Magnetic fluid seals the gap between two concentric shafts of a vacuum robot. A ring magnet sits between two of these rings, which lead its field to the inner shaft.

The inner shaft is magnetic steel, 14.2 mm in diameter. It turns at up to 180°/s against the ring and can run 0.03 mm off centre; they must never touch. The ring sits in the outer shaft's 24 mm bore and must seal there as well. The magnet is 23.8 mm outside, 17 mm inside and 4 mm thick, and lies flat against one end face.

Each ring may take up to 8 mm of length. One side sees high vacuum, the other room air. One ring alone should hold the full 0.1 MPa, so that its partner is a reserve. The yearly need is 200.

The ring has to carry magnetic flux and resist rust, so it is 430 stainless, turned from bar. Bore, teeth and outer seat come from one chucking, because any error between them eats into the gap.

The bore is 14.4 mm, a 0.1 mm gap round the shaft. The ring is 23.97 mm outside, so it can itself sit 0.015 off centre in its 24 mm bore. With the shaft 0.03 off the other way, 0.055 mm is left, and they don't touch. Three grooves, 1.5 wide and 1 mm deep, leave four teeth about 0.6 mm wide, where the field concentrates and holds the fluid. I count on about 0.03 MPa a tooth, so 0.12 MPa a ring, to be tested on the first seal.

Outside, a groove 2 mm wide takes an O-ring of 1.5 mm cord. The cord is left 1.14 mm of height, a squeeze of 24%. At 7 mm long the ring fits teeth and groove, with 2.7 mm of metal between them.

The model, in build123d:

```python
"""Inner pole ring."""

from build123d import *

SLIP = 0.03
EDGE = 0.3
GROOVE_W = 2.65
UPPER_BEARING = (12, 24, 6)
SEAL_GAP = 0.1
INNER_POLE = 7
INNER_D = 14.2
POLE_TOOTH = 0.6
INNER_POLE_GROOVE = 1.5


def section(points, datum=0):
    """The half section of a turned piece from (diameter, height) or (diameter, height, chamfer)."""
    at, outline = [Vector(p[0] / 2, p[1] - datum) for p in points], []
    for k, p in enumerate(points):
        sides = (at[k - 1], at[(k + 1) % len(at)])
        outline += [at[k] + (side - at[k]).normalized() * p[2] for side in sides] if len(p) > 2 else [at[k]]
    with BuildSketch(Plane.XZ) as half:
        Polygon(*outline, align=None)
    return half.sketch


shaft = INNER_D
d = UPPER_BEARING[1]
length = INNER_POLE
cord = 1.5
width = INNER_POLE_GROOVE
pitch = INNER_POLE_GROOVE + POLE_TOOTH

bore, d, land = shaft + 2 * SEAL_GAP, d - SLIP, {2: GROOVE_W, 1.5: 2}[cord] / 2
with BuildPart() as pole:
    revolve(section([(bore, 0), (d, 0, EDGE), (d, length, EDGE), (bore, length)]), Axis.Z)
    with BuildSketch(Plane.XZ):
        with Locations((d / 2, length / 2)):
            Rectangle(1.5 * cord, 2 * land)
        with Locations([(bore / 2, length / 2 + k * pitch) for k in (-1, 0, 1)]):
            Rectangle(2, width)
    revolve(axis=Axis.Z, mode=Mode.SUBTRACT)

result = pole.part
```
